Design the holder that keeps a 2.1 g camera on top of a small indoor racing drone and softens its knocks when the drone hits a wall at 5 m/s. The datum is the midpoint of four posts, level with their tops. The posts stand 18.4 mm ahead, behind and to each side, each with a 1.1 mm pilot hole; grommets round them, 4.6 mm across, stand 0.4 mm proud and must be pressed flush. The camera looks forward and 20° up, with its lens front 10.0 mm ahead and 16.7 mm up. Back along that line come a lens head 9 mm across and 3 mm long, an 8.6 mm barrel, a 10.6 mm square shoulder at 9.6 mm, and a board 13.6 wide, 14 tall and 0.8 thick, its back at 11.8 mm and its middle 0.8 mm below the axis. The camera goes in from behind. Chips below reach 0.2 mm above the datum behind the centre and 0.7 mm ahead of it. The video antenna's 0.8 mm cable crosses over them about 4 mm behind the centre, its top 1.3 mm above the datum. The receiver's aerial, a 0.4 mm wire, must be held where it crosses the middle, 11.4 mm ahead and 6.4 mm up. Yearly need: 1,000.

A soft holder can both cushion the camera and grip it without screws, so this is one injection moulding in TPU.

The pocket is 0.2 mm a side smaller than the camera's board, and the 8.6 mm bore grips the 9 mm lens head equally. A bead behind the board reaches 0.8 mm in over its edge; the rubber stretches over it as the camera is pushed in, and again as the moulding is stripped off its core. A ring 11.6 mm across surrounds the lens and ends level with its front, so a flat blow there is shared with the lens. Its side windows save weight and stop where the lens head begins.

Four legs end in feet 4.8 mm across, wide enough to press the grommets, with 1.7 mm holes for 1.4 mm screws. The slot in the front leg holds the aerial wire. The rear leg is a low strap, 1.6 mm above the chips and 0.5 mm above the antenna's cable. It still stands 1.2 mm in the board's straight way in as the lens head enters the bore, so it is bent down by hand while the camera is pushed in, before the feet are screwed to the posts.

The model, in FreeCAD:

```python
"""Camera mount. Forward is -y, and the brief's datum lies at z = 14.2, the posts' tops."""

import math
import FreeCAD as App
import Part
from FreeCAD import Vector

POST_SQUARE = 26  # the standard pattern of whoop boards
POST = POST_SQUARE / math.sqrt(2)
POST_TOP = 14.2
CAMERA_TILT, CAMERA_Y, CAMERA_Z = 20, -2.1, 28
CAMERA_W = 13.6
CAMERA_H = 14
CAMERA_DROP = 0.8
CAMERA_BACK = 3.4
LENS_D = 9
LENS_FRONT = 8.4
MOUNT_WALL, HOUSING_W, HOUSING_H, HOUSING_DROP, HOUSING_DEEP, GUARD_D = 1.2, 16, 17.8, 1.5, 4.8, 11.6
MOUNT_GRIP, BEAD, BEAD_PRESS, BORE_LEAD = 0.2, 0.6, 0.1, 0.6  # the soft mount stretches over lens and board, and a bead closes behind the board
POCKET_ROWS = [(MOUNT_WALL, MOUNT_GRIP), (CAMERA_BACK - BEAD_PRESS, MOUNT_GRIP), (CAMERA_BACK + 0.2, MOUNT_GRIP + BEAD), (CAMERA_BACK + 0.6, MOUNT_GRIP + BEAD), (HOUSING_DEEP, 0)]  # depth, how far inside the board's edge
WINDOW_FROM, WINDOW_TO, WINDOW_H = 0.4, 5.4, 7
FOOT_D, FOOT_T, FOOT_HOLE = 4.8, 1.5, 1.7
FOOT_TOP = POST_TOP + FOOT_T
SIDE_LEG = [(6, 27.6, 2), (17.7, 13.3, 1.2)]  # x, z, radius; it runs full width through its foot
FRONT_LEG = [(-18, POST_TOP - 1), (-11.7, 26.2), (-3.4, 23.4), (-4.4, 20.6), (-14.1, 15.7), (-15.6, POST_TOP - 1)]
FRONT_SLOT = [(-13.5, 18), (-11.2, 23.2), (-8.8, 22.4), (-10.8, 19.9)]
FRONT_LEG_W = 2.4
REAR_LEG = [(-2.4, 17.9), (2.8, 16), (13.8, 16), (POST - 2.4, POST_TOP)]  # underside, 1.6 over the chips behind the centre
REAR_LEG_W, REAR_LEG_T = 3.2, 1.4
FLANGE_D = 3.4


def raised(line, by):
    return [(a, z + by) for a, z in reversed(line)]


def outline(points, radii):
    """A closed wire through the points, each corner rounded by its radius."""
    corners = []
    for i, (corner, radius) in enumerate(zip(points, radii)):
        if not radius:
            corners.append((corner, None, corner))
            continue
        before = (points[i - 1] - corner).normalize()
        after = (points[(i + 1) % len(points)] - corner).normalize()
        half = before.getAngle(after) / 2
        reach = radius / math.tan(half)
        middle = corner + (before + after).normalize() * (radius / math.sin(half) - radius)
        corners.append((corner + before * reach, middle, corner + after * reach))
    edges = []
    for i, (start, middle, end) in enumerate(corners):
        if middle is not None:
            edges.append(Part.Arc(start, middle, end).toShape())
        edges.append(Part.LineSegment(end, corners[(i + 1) % len(corners)][0]).toShape())
    return Part.Wire(edges)


def rounded_rectangle(width, height, y, z, radius):
    """A rectangle centred on (0, y), at height z."""
    points = [Vector(a * width / 2, y + b * height / 2, z) for a, b in ((-1, -1), (1, -1), (1, 1), (-1, 1))]
    return outline(points, [radius] * 4)


def side_prism(line, width, radii=None):
    """An outline given in y and z, extruded to both sides of x = 0."""
    points = [Vector(-width / 2, a, z) for a, z in line]
    return Part.Face(outline(points, radii or [0] * len(points))).extrude(Vector(width, 0, 0))


# the camera's frame: x across, y up the board, z out through the lens
CAMERA_PLANE = App.Placement(Vector(0, CAMERA_Y, CAMERA_Z), App.Rotation(Vector(1, 0, 0), 90 - CAMERA_TILT))


def camera_pocket():
    """The room for the camera's board, open at the back: a bead behind the board, a lead-in, and the mouth of the lens's bore."""
    rows = [rounded_rectangle(CAMERA_W - 2 * inside, CAMERA_H - 2 * inside, -CAMERA_DROP, -deep, 0.6) for deep, inside in POCKET_ROWS]
    pocket = Part.makeLoft(rows, True, True)
    mouth = Part.makeCone(LENS_D / 2 + 0.2, LENS_D / 2 - MOUNT_GRIP, BORE_LEAD, Vector(0, 0, -MOUNT_WALL))
    return pocket.fuse(mouth).transformed(CAMERA_PLANE.toMatrix())


# housing of the camera's board
housing = Part.Face(rounded_rectangle(HOUSING_W, HOUSING_H, -HOUSING_DROP, -HOUSING_DEEP, 1)).extrude(Vector(0, 0, HOUSING_DEEP))
housing = housing.makeFillet(0.8, [e for e in housing.Edges if e.CenterOfMass.z > -0.01])

# guard round the lens
profile = [(0, 0), (GUARD_D / 2 + 0.6, 0), (GUARD_D / 2, 1), (GUARD_D / 2, LENS_FRONT), (0, LENS_FRONT)]
guard = Part.Face(outline([Vector(0, r, z) for r, z in profile], [0, 0, 1.5, 0.6, 0]))
guard = guard.revolve(Vector(0, 0, 0), Vector(0, 0, 1), 360)
mount = housing.fuse(guard).removeSplitter().transformed(CAMERA_PLANE.toMatrix())

# legs
legs = []
(x0, z0, _), (x1, z1, _) = SIDE_LEG
for way in (-1, 1):
    across = Vector(z0 - z1, 0, way * (x1 - x0)).normalize()
    sections = []
    for x, z, radius in SIDE_LEG:
        center = Vector(way * x, 0, z)
        ellipse = Part.Ellipse(center + across * radius, center + Vector(0, 0.9 * radius, 0), center)
        sections.append(Part.Wire([ellipse.toShape()]))
    legs.append(Part.makeLoft(sections, True, False))

fork = side_prism(FRONT_LEG, FRONT_LEG_W)
fork = fork.makeFillet(0.7, [e for e in fork.Edges if abs(e.CenterOfMass.x) > FRONT_LEG_W / 4])
legs.append(fork.cut(side_prism(FRONT_SLOT, 2 * FRONT_LEG_W)))

side = REAR_LEG + [(POST - 1, POST_TOP), (POST - 1, FOOT_TOP - 0.2)] + raised(REAR_LEG[:-1], REAR_LEG_T)
legs.append(side_prism(side, REAR_LEG_W, [0, 2, 2, 0, 0, 0, 2, 2, 0]))

# feet
foot = Part.makeCylinder(FOOT_D / 2, FOOT_T)
foot = foot.makeFillet(0.7, [e for e in foot.Edges if e.CenterOfMass.z > FOOT_T - 0.01])
foot = foot.makeChamfer(0.3, [e for e in foot.Edges if e.CenterOfMass.z < 0.01])
feet, holes = [], []
for x, y in ((POST, 0), (0, POST), (-POST, 0), (0, -POST)):
    feet.append(foot.translated(Vector(x, y, POST_TOP)))
    holes.append(Part.makeCylinder(FOOT_HOLE / 2, FOOT_T, Vector(x, y, POST_TOP)))
    holes.append(Part.makeCylinder(FLANGE_D / 2 + 0.1, 3, Vector(x, y, FOOT_TOP)))

for piece in legs + feet:
    mount = mount.fuse(piece)
mount = mount.removeSplitter()
for hole in holes:
    mount = mount.cut(hole)
mount = mount.cut(Part.makeBox(60, 60, POST_TOP, Vector(-30, -30, 0)))

# pocket and bore, both smaller than the camera
mount = mount.cut(camera_pocket())
bore = Part.makeCylinder(LENS_D / 2 - MOUNT_GRIP, LENS_FRONT + MOUNT_WALL, Vector(0, 0, -MOUNT_WALL))
mount = mount.cut(bore.transformed(CAMERA_PLANE.toMatrix()))

# side windows of the guard
window = [(-WINDOW_H / 2, WINDOW_FROM), (WINDOW_H / 2, WINDOW_FROM), (WINDOW_H / 2, WINDOW_TO), (-WINDOW_H / 2, WINDOW_TO)]
window = side_prism(window, CAMERA_W, [3.2, 3.2, 0.5, 0.5])
mount = mount.cut(window.transformed(CAMERA_PLANE.toMatrix()))

result = mount.removeSplitter()
Part.show(result)
```
